Where the cables leave a robot's link arm at the elbow, a round opening needs closing. The seat is a flat ledge in a 190 mm bore, 9 mm deep at most, open inside 153 mm. It has six M5 threads on a 171 mm circle, the first 30 degrees from the link arm's long axis. The cables pass through the centre in a split rubber grommet, whose groove is 44 mm across and 4 mm wide. By then the cable set is in place with plugs and conduit on, and nobody will unplug it to thread a cover over. The conduit tugs gently as the elbow moves. Spatter lands here. Plan on 400 robots a year, with one such opening each.

Because the cables are already there, a whole disc can't go on. Each piece is half a disc, and two of the same piece close round the grommet, so there is only one part to cut and stock.

The grommet's groove fixes the thickness at 4 mm and the centre hole at 44 mm. The outside is 188 mm, which leaves 1 mm all round in the 190 mm bore and rests on 17.5 mm of ledge. The straight edge is cut 0.1 mm short of the centre line, so the halves meet without fouling. Each half has three 5.5 mm holes at 30, 90 and 150 degrees, enough to hold it flat by itself while the other goes on.

S235 sheet stands spatter and the conduit's tug. Laser cutting needs no tooling and finishes the shape, and paint follows.

The model, in FreeCAD:

```python
"""Elbow cover."""

import math

import FreeCAD as App
import Part
from FreeCAD import Vector

METRIC = {3: (0.5, 3.4, 5.5, 2.5, 6.5), 4: (0.7, 4.5, 7, 3, 8), 5: (0.8, 5.5, 8.5, 4, 10), 6: (1, 6.6, 10, 5, 11), 8: (1.25, 9, 13, 6, 15),
          10: (1.5, 11, 16, 8, 18), 12: (1.75, 13.5, 18, 10, 22), 16: (2, 17.5, 24, 14, 28), 20: (2.5, 22, 30, 17, 40)}


def polar(r, angle):
    return r * math.cos(math.radians(angle)), r * math.sin(math.radians(angle))


def ring(d, count):
    """Places on a pitch circle; they straddle the x axis."""
    return [polar(d / 2, 180 / count + 360 * k / count) for k in range(count)]


COVER_T = 4
ELBOW_COVER_D = 188
CONDUIT_HOLE = 44


def cleared(spots, size, grip):
    """Clearance holes."""
    return [Part.makeCylinder(METRIC[size][1] / 2, grip, Vector(u, v, 0)) for u, v in spots]


d = ELBOW_COVER_D
bolts = ring(ELBOW_COVER_D - 17, 6)

cover = Part.makeCylinder(d / 2, COVER_T)
cover = cover.cut(Part.makeBox(2 * d, d + 0.1, COVER_T, Vector(-d, -d, 0)))
cover = cover.cut(Part.makeCylinder(CONDUIT_HOLE / 2, COVER_T))
cover = cover.cut(cleared(bolts, 5, COVER_T))

result = cover.removeSplitter()
Part.show(result)
```
